Visitors stand close to a swimming turtle robot, and its flippers may brush their hands. This part is the flipper's body, made round a metal core.

Datum: the spar's axis and inner end.
- Spar: 8 mm diameter to 17 mm, 5 mm from 18 to 32, 3 mm from 33 to 38.
- Plate soldered to a flat that the spar has from 19 to 29 mm: 0.5 to 1.5 mm off the axis, from 12 mm behind to 32 mm ahead, with five 5 mm holes.
- A screw head, 5 mm across and 2.1 mm high, seats 3.7 mm off the axis on the plate's side, 10.5 mm from the end. It must stay reachable.
- A fixed pod, 22 mm across, ends 1 mm short of the spar. The hull behind it ends 11 mm short.
- Room: 110 mm ahead of the axis, 45 mm outward.
- Beats ±60° once a second, swings at 600°/s, bears 1.8 N.
- Fresh and sea water. Eight a year.

The blade must push water yet be harmless to fingers, so it is silicone, pressed round the core in a two-part mould. Material fills the plate's holes and locks there, so the drive does not hang on adhesion.

The outline is 120 mm long, 97 of it ahead of the shaft, and 49.5 mm wide. Thickness falls from 11 mm at the spar to 1 mm at the tip: stiff where it is driven, bending toward the end. Eleven millimetres leaves up to 1.5 mm over the 8 mm spar, but only 0.4 mm at its inner end, where the skin will tear first.

Every section is an ellipse, so both mould halves part on the middle plane and release without undercuts. A notch 24 mm wide gives the pod 1 mm on each side and lets the blade reach inward beside it. A 5.5 mm well keeps the screw free, though the round crown of its head stands 0.4 mm out of the skin. A nick at the outer edge leaves the spar's tip bare, and low ribs run along both skins.

That tip is not yet harmless: 4.5 mm of hard 3 mm rod lies open, its end 1 mm inside the edge and level with both skins, where a finger reaches it. The end is still square, and meets the finger with a hard corner. The spar's designer is therefore asked to round it to a 1.5 mm radius, half the rod's diameter, before a blade is moulded on it: the tip then stays hard, but has no corner left. The rounding starts 36.5 mm from the spar's inner end and the nick at 33.5, so the blade's shape is the same with it.

The part in CadQuery (millimetres):

```python
"""Flipper blade: x ahead, y through it, z outward. Its origin lies in the spar, at the screw: the silicone shrinks toward that point.
The sizes below count z from a point 72 mm short of the spar's inner end; the last step moves the blade to its origin."""

import math
import cadquery as cq

BLADE_ROWS = [(-23, 78, 96, 1.2), (-22.3, 73, 100, 3.6), (-20, 68.5, 104.5, 6.2), (-16, 65, 108, 8.4), (-10, 63, 110, 10.2), (0, 62, 111, 11),
              (15, 62, 111.5, 11), (32, 62, 111.5, 9.8), (50, 63, 110.5, 8), (70, 66.5, 107, 5.8), (85, 70.5, 102.5, 4),
              (93, 74, 99, 2.8), (96, 77, 96, 1.8), (97, 79.5, 93.5, 1)]
BLADE_MIDDLE, MIDRIB_WIDE, MIDRIB_HIGH, MIDRIB_FROM, MIDRIB_TO = 86.5, 1.6, 0.3, -17, 92
FINE_RIBS, FINE_RIB_WIDE, FINE_RIB_HIGH, FINE_RIB_FROM, FINE_RIB_MARGIN = (-16, -12, -8, -4, 4, 8, 12, 16), 1.2, 0.12, 15, 3  # faint ribs beside it
NOTCH_WIDE, NICK_WIDE = 24, 5
SPAR_FROM, SPAR_HUB_D, SPAR_HUB_TO, SPAR_D, SPAR_TO, SPAR_TIP_D, SPAR_TIP_TO = 72, 8, 89, 5, 104, 3, 110
NICK_FROM = SPAR_TO + 1.5
PIN_AT, PIN_WELL = 82.5, 5.5
PIN_SEAT = 3.7
PLATE, PLATE_SEAT, PLATE_LAP, LAP_PLAY = 1, 0.5, (91, 101), 0.1  # root plate
PLATE_OUTLINE = [(-12, 91), (7, 91), (7, 76), (32, 79), (32, 98), (7, 101), (-12, 101)]
PLATE_HOLES, PLATE_HOLE_D = [(-7.5, 96), (13, 83), (13, 94), (25, 84), (25, 93)], 5

SPAR_OUTSIDE = [(SPAR_HUB_D, SPAR_FROM), (SPAR_HUB_D, SPAR_HUB_TO), (SPAR_D, SPAR_HUB_TO + 1), (SPAR_D, SPAR_TO), (SPAR_TIP_D, SPAR_TO + 1), (SPAR_TIP_D, SPAR_TIP_TO)]


def spar_blank():
    """Cuts the spar's seat. The spar's own end is yet to be rounded; it lies in the nick, where a square one cuts the same blade."""
    profile = [(0, SPAR_FROM), *((d / 2, z) for d, z in SPAR_OUTSIDE), (0, SPAR_TIP_TO)]
    lap = (
        cq.Workplane("XY", origin=(0, -PLATE_SEAT - SPAR_HUB_D / 2, sum(PLATE_LAP) / 2))
        .box(SPAR_HUB_D, SPAR_HUB_D, PLATE_LAP[1] - PLATE_LAP[0] + 2 * LAP_PLAY)
    )
    return cq.Workplane("XZ").polyline(profile).close().revolve(360, (0, 0, 0), (0, 1, 0)).cut(lap)


def pin_well():
    return cq.Workplane("XZ", origin=(0, -PIN_SEAT, PIN_AT)).circle(PIN_WELL / 2).extrude(SPAR_HUB_D)


def make_root_plate():
    """The silicone runs through its holes and so turns with the spar."""
    seat = cq.Workplane("XZ", origin=(0, -PLATE_SEAT, 0))
    holes = seat.pushPoints(PLATE_HOLES).circle(PLATE_HOLE_D / 2).extrude(PLATE)
    return seat.polyline(PLATE_OUTLINE).close().extrude(PLATE).edges("|Y").fillet(3).cut(holes)


def even(rows, count):
    """Rows at even steps, on curves that pass through the given ones and never overshoot them."""
    steps = [math.hypot(b[0] - a[0], max(abs(v - u) for u, v in zip(a[1:], b[1:]))) for a, b in zip(rows, rows[1:])]
    rates = [[(v - u) / h for u, v in zip(a, b)] for a, b, h in zip(rows, rows[1:], steps)]
    slopes = [rates[0], *([2 * p * q / (p + q) if p * q > 0 else 0 for p, q in zip(a, b)] for a, b in zip(rates, rates[1:])), rates[-1]]
    out = []
    for i in range(count):
        s, k = i * sum(steps) / (count - 1), 0
        while k < len(steps) - 1 and s > steps[k]:
            s, k = s - steps[k], k + 1
        t, h = s / steps[k], steps[k]
        out.append([(1 + 2 * t) * (1 - t) ** 2 * a + t * (1 - t) ** 2 * h * p + t * t * (3 - 2 * t) * b + t * t * (t - 1) * h * q
                    for a, b, p, q in zip(rows[k], rows[k + 1], slopes[k], slopes[k + 1])])
    return out


def blade_section(x, inner, outer, thick, side):
    """Half an ellipse on one side of the blade's middle plane."""
    arc = cq.Edge.makeEllipse((outer - inner) / 2, thick / 2, pnt=cq.Vector(x, 0, (inner + outer) / 2),
                              dir=cq.Vector(side, 0, 0), xdir=cq.Vector(0, 0, 1), angle1=180, angle2=360)
    return cq.Wire.assembleEdges([arc, cq.Edge.makeLine(arc.endPoint(), arc.startPoint())])


def midrib_section(x, thick, side):
    """A low ridge along the middle of the blade's skin."""
    half, top = MIDRIB_WIDE / 2, thick / 2 + MIDRIB_HIGH
    return cq.Wire.makePolygon([cq.Vector(x, side * (top - abs(off)), BLADE_MIDDLE + off) for off in (-half, 0, half)], close=True)


def fine_rib_section(x, inner, outer, thick, side, aside):
    """A faint ridge on the skin, so far aside from the middle."""
    skin = lambda z: thick / 2 * math.sqrt(1 - ((2 * z - inner - outer) / (outer - inner)) ** 2)
    corners = [(BLADE_MIDDLE + aside + k * FINE_RIB_WIDE, -FINE_RIB_HIGH if k else FINE_RIB_HIGH) for k in (-1, 0, 1)]
    return cq.Wire.makePolygon([cq.Vector(x, side * (skin(z) + rise), z) for z, rise in corners], close=True)


def loft(sections):
    return cq.Workplane(obj=cq.Solid.makeLoft(sections))


def blade_half(side):
    """The blade's outer shape on the +y or -y side of its parting."""
    rows = even(BLADE_ROWS, 36)
    half = loft([blade_section(*row, side) for row in rows])
    half = half.union(loft([midrib_section(x, thick, side) for x, _, _, thick in rows if MIDRIB_FROM < x < MIDRIB_TO]))
    for aside in FINE_RIBS:
        half = half.union(loft([fine_rib_section(*row, side, aside) for row in rows
                                if FINE_RIB_FROM < row[0] < MIDRIB_TO and abs(aside) + FINE_RIB_MARGIN < (row[2] - row[1]) / 2]))
    notch = (
        cq.Workplane("XY", origin=(0, 0, SPAR_FROM - NOTCH_WIDE / 2))
        .box(NOTCH_WIDE, 2 * NOTCH_WIDE, NOTCH_WIDE)
        .edges("|Y").fillet(0.8)
    )
    nick = (
        cq.Workplane("XY", origin=(0, 0, NICK_FROM + NOTCH_WIDE / 2))
        .box(NICK_WIDE, 2 * NOTCH_WIDE, NOTCH_WIDE)
        .edges("|Y").fillet(0.8)
    )
    half = half.cut(notch).cut(nick)
    if side < 0:
        half = half.cut(pin_well())
    return half


blade = blade_half(1).union(blade_half(-1)).cut(spar_blank()).cut(make_root_plate())

result = blade.translate((0, 0, -PIN_AT))
```
